We need the top face of a tabletop suction appliance: a flat cover that hides open cored holes in the moulded deck and shows the suction scale. It lies in a round recess, 142.6 mm across and 2 mm deep. From the recess's centre, x right and y to the rear, three fittings pass through it: an M9 valve bush at (-29.5, 7.5), an M20 port at (32.5, 14.5) with a 24 mm flange, and an M12 switch at (0, -36.5) with a 16.2 mm bezel. The bush's nut is 11 mm across flats and clamps on the panel.

A stop peg also comes up through it. Seen from the bush's axis, the peg lies at 50 degrees from x, from 7.7 to 10.8 mm out and 8.6 mm wide. The knob over the bush is 22 mm across, and suction rises clockwise. Its pointer travels 300 degrees: measured from x like the peg, from 240 degrees at the least suction clockwise to -60 degrees at full. People wipe the panel with a damp cloth. 10,000 a year.

A flat disc with a few holes needs no mould, so I laser-cut it from 2 mm acrylic sheet, which fills the recess flush. Clear sheet can be printed from behind, where the cloth doesn't rub.

The disc is 142 mm across, which leaves 0.3 mm all round. The holes are 9.3, 20.3 and 12.3 mm, each 0.3 mm over its thread and covered by flange, bezel or nut. The peg gets a 4 x 9.6 mm window with 1 mm corner radii, centred 9.3 mm from the bush's axis, so it clears the peg by about 0.3 mm or more. The window starts 7.3 mm from that axis. The nut's corners reach 6.4 mm, so the nut bears on whole material.

Twelve scale marks stand round the knob on a 15.5 mm radius. They are 2 mm wide, 0.3 mm deep, and grow clockwise from 1.5 to 4.25 mm long. The longest starts 13.4 mm from the axis, outside the knob's 11 mm.

The scale matches the knob: the marks start at 240 degrees and step 27.3 degrees clockwise (300 / 11), which puts the longest at full suction, -60 degrees. A closer scale in 14 degree steps, from 183 to 29 degrees, would have the pointer start 57 degrees before the first mark and reach full suction 89 degrees past the last.

CAD program (FreeCAD, mm):

```python
"""Panel."""

import FreeCAD as App
import Part
from FreeCAD import Vector

PANEL_D, PANEL_T = 142, 2
KNOB_AT, PORT_AT, BUTTON_AT = (-29.5, 7.5), (32.5, 14.5), (0, -36.5)
PANEL_HOLES = [(KNOB_AT, 9.3), (PORT_AT, 20.3), (BUTTON_AT, 12.3)]
TICK_R, TICK_FROM, TICK_STEP, TICKS, TICK_W = 15.5, 240, -300 / 11, 12, 2  # the marks span the knob's travel of 300 degrees
TICK_DEPTH = 0.3
PEG_ANGLE = 50
PEG_R = 9.6
WINDOW = (4, 9.6)
WINDOW_R = 1


def ticks():
    """Angle and length of each mark of the suction scale, which grows clockwise."""
    return [(TICK_FROM + k * TICK_STEP, 1.5 + 0.25 * k) for k in range(TICKS)]


def around_knob(shape, angle):
    """Turn a shape about Z by the angle and move it to the knob."""
    return shape.rotated(Vector(0, 0, 0), Vector(0, 0, 1), angle).translated(Vector(*KNOB_AT, 0))


panel = Part.makeCylinder(PANEL_D / 2, PANEL_T)
for at, d in PANEL_HOLES:
    panel = panel.cut(Part.makeCylinder(d / 2, PANEL_T, Vector(*at, 0)))

peg_window = Part.makeBox(*WINDOW, PANEL_T, Vector(PEG_R - 0.3 - WINDOW[0] / 2, -WINDOW[1] / 2, 0))
upright = [e for e in peg_window.Edges if abs(e.Vertexes[0].Z - e.Vertexes[1].Z) > PANEL_T / 2]
peg_window = peg_window.makeFillet(WINDOW_R, upright)
panel = panel.cut(around_knob(peg_window, PEG_ANGLE))

for angle, length in ticks():
    tick = Part.makeBox(
        length, TICK_W, TICK_DEPTH, Vector(TICK_R - length / 2, -TICK_W / 2, PANEL_T - TICK_DEPTH)
    )
    panel = panel.cut(around_knob(tick, angle))

result = panel
Part.show(result)
```
